- Joins a bumper brace to the vehicle's end rail, so that a knock at the bumper doesn't twist the rail's section out of square.
- Datum: the middle of the rail's underside; out is towards the bumper.
- Rail: 30 mm square steel tube with 1.5 mm walls. A floor panel lies on its top.
- Brace: 25 mm square steel tube. It starts 3 below the datum and leans outward 15° on its way down. A 3 mm strip of the same width lies between brace and rail.
- The part may lie against the outboard side face of brace and strip.
- A screw with a 13.6 mm head, and its driver, pass across 18 inward and 21 below.
- Load: 570 N, in or out, 330 mm below the rail.
- Road spray; all steel is welded and coated.
- 200 a year.

The knock puts 570 × 0.33 = 188 N m into the joint. Welded only under the rail, the brace would bend one thin wall and push the tube into a lozenge. So this plate forks the rail and takes hold of both upright walls.

It is one flat laser-cut profile in 3 mm S355. The slot is 30.3 mm wide and slides up over the tube from below. The two prongs stop 5 mm below the rail's top, which leaves room for a weld under the floor. Their centres are about 42 mm apart, so each carries 188 / 0.042 = 4.5 kN if the rib takes the whole moment. Over a root of about 10 × 3 mm that is 150 MPa of direct stress. The inward prong also bends the neck between the slot's corner and the sloping edge below it. The worst section there lies aslant, 10.3 mm deep and 3 mm thick, with its middle 3.8 mm from the prong's centre line: 4.5 kN × 3.8 mm = 17 N m, or about 320 MPa, and the prong's direct force adds 60 MPa. S355 yields at 355 MPa, so the neck as drawn doesn't hold the whole moment. The plate must be 5 mm thick instead of 3, which brings these 380 MPa down to about 230 MPa.

Below the rail a tail runs 45 mm down the brace. At its lower end it is 5 mm narrower than the brace on each edge, for a fillet weld. It widens upward, and from 12 mm up its outward edge stands past the brace, so the weld there runs along the brace's corner. The inward edge is cut back to let the screw and its driver past.

CAD program (OpenSCAD, mm):

```openscad
// Stay rib. Forks the end rail beside a brace, and keeps the rail's section square under the brace's moment; x is out and y is the height, and the brief's datum lies at (585, 470).

$fn = 96;

BREAK_Z = 470;
STEEL = 3;
TUBE = 30;
DECK_Y = 585;
DECK_TOP = BREAK_Z + TUBE;
WELD_LAND = 5;
BRACE_TUBE = 25;
BRACE_LEAN = 15;
STAY_RIB = [12, 45];
CORNER_PAD_Z = 449;
FORK_PLAY = 0.3;

function polar(radius, angle) = radius * [cos(angle), sin(angle)];

function unit(v) = v / norm(v);

// The arc that rounds corner b between its neighbours a and c.
function corner(a, b, c, radius) =
    let (
        u = unit(a - b),
        v = unit(c - b),
        half = acos(u * v) / 2,
        centre = b + unit(u + v) * radius / sin(half),
        from = b + u * radius / tan(half) - centre,
        start = atan2(from.y, from.x),
        sweep = sign(cross(b - a, c - b)) * (180 - 2 * half),
        steps = ceil(abs(sweep) * $fn / 360)
    )
    [for (i = [0 : steps]) centre + polar(radius, start + sweep * i / steps)];

// A closed outline; the third number on a point is that corner's own radius.
module outline(points) {
    n = len(points);
    xy = [for (p = points) [p.x, p.y]];
    polygon([
        for (i = [0 : n - 1])
            each points[i][2] > 0
                ? corner(xy[(i + n - 1) % n], xy[i], xy[(i + 1) % n], points[i][2])
                : [xy[i]]
    ]);
}

BRACE_TOP = BREAK_Z - STEEL;
BRACE_SLANT = polar(1, BRACE_LEAN);

// A point so far outward of a bumper brace's centre line, with its corner radius.
function beside_brace(z, out, radius) =
    [DECK_Y + ((BRACE_TOP - z) * BRACE_SLANT.y + out) / BRACE_SLANT.x, z, radius];

prong = STAY_RIB[0];
tail = STAY_RIB[1];
slot = (TUBE + FORK_PLAY) / 2;
top = DECK_TOP - WELD_LAND;

function fork(s) = [
    [DECK_Y + s * (slot + prong), BRACE_TOP, 10],
    [DECK_Y + s * (slot + prong / 2), top, 3],
    [DECK_Y + s * slot, top, 1],
    [DECK_Y + s * slot, BREAK_Z, 0]
];

relief = beside_brace(CORNER_PAD_Z + 3, -BRACE_TUBE / 2, 8);  // lets the screw and its driver past

module rib() {
    linear_extrude(STEEL)
        outline([
            relief,
            for (s = [-1, 1]) beside_brace(BRACE_TOP - tail, s * (BRACE_TUBE / 2 - WELD_LAND), 5),
            each fork(1),
            for (i = [3 : -1 : 0]) fork(-1)[i]
        ]);
}

rib();
```
